A rover's rear hatch must stop by itself at about 110°, before it falls on what stands ahead of it. This part, fixed under the hatch, does that. Datum: the hatch's underside (z = 0), below the hinge pin (x = 0, forward positive), at the hinge's middle (y = 0).

- The pin is 3.5 mm above the datum.
- Two M3 screws of the hinge come through the hatch at x = −11, y = ±9.
- A fixed flange fills x = −5 to 33, z = 0 to −3; its web begins at x = 30 and goes down.
- A frame rail lies at y > 19, with its underside at z = −3. The stop must work against it.
- Load: a 20 N push at the hatch's edge, 225 mm from the pin.
- Room below: 45 mm.
- 2 a year.

The stop has to reach round a flange that is in the way when the hatch is shut. A hook does it: 3 mm 5052-H32, laser-cut, bent twice and anodised.

The foot takes the hinge's two screws and ends at x = −6, 1 mm behind the flange. The hook drops at x = −28, runs forward 30 mm below the hatch and ends at x = 27, 3 mm short of the web. It is 28 mm wide, so it passes the rail with 5 mm to spare.

Only an ear, 8 mm wide, reaches out to y = 27 and under the rail. Its rear edge lies 19 mm ahead of the pin and 33.5 mm below it, which brings it against the rail at 110°. The push gives 4.5 N m, or 120 N at a lever of 38 mm. The ear then bends at about 60 MPa. The hook's upper bend is worse off: 4.9 N m on 28 × 3 mm make 117 MPa, still below the sheet's yield.

The model, in build123d:

```python
"""Hatch stay. z = 0 is the hatch's underside, and x = 0 lies under the hinge's pin."""

from build123d import *

CLEAR = {3: 3.4, 4: 4.5, 5: 5.5, 6: 6.6, 8: 9}
HATCH_SEAM = -165
BULKHEAD_X = (134, -132)  # front faces of the webs
FLANGE_HINGE = 22
HINGE_PITCH = 18
HINGE_ARM = BULKHEAD_X[1] - FLANGE_HINGE - HATCH_SEAM
STAY_T, STAY_R, STAY_W, STAY_H = 3, 4, 28, 30  # a hook under the hatch, whose ear meets the long rail at 110 degrees
STAY_BACK, STAY_FOOT, STAY_TIP, STAY_EAR_W, STAY_EAR = -28, -6, 27, 8, 27  # from the hinge's pin; the ear from the hinge's middle
DOWN = (Align.CENTER, Align.CENTER, Align.MAX)


def facing(way, point=(0, 0, 0)):
    """A place whose z axis points that way."""
    return Location(Plane(origin=point, z_dir=way))


def spots(points, z=0, up=1):
    """Places on a level face that looks up or down."""
    return [facing((0, 0, up), (x, y, z)) for x, y in points]


def drill(places, d, depth):
    with Locations(*places):
        Cylinder(d / 2, depth, align=DOWN, mode=Mode.SUBTRACT)


STAY_SCREWS = [(-HINGE_ARM, side * HINGE_PITCH / 2) for side in (-1, 1)]

top, bottom, back = -STAY_T / 2, STAY_T / 2 - STAY_H, STAY_BACK + STAY_T / 2
with BuildPart() as part:
    with BuildSketch(Plane.XZ):
        with BuildLine():
            FilletPolyline((STAY_FOOT, top), (back, top), (back, bottom), (STAY_TIP, bottom), radius=STAY_R + STAY_T / 2)
        trace(line_width=STAY_T)
    extrude(amount=STAY_W / 2, both=True)
    with Locations((STAY_TIP, 0, -STAY_H)):
        Box(STAY_EAR_W, STAY_EAR, STAY_T, align=(Align.MAX, Align.MIN, Align.MIN))
    drill(spots(STAY_SCREWS), CLEAR[3], STAY_T)

result = part.part
```
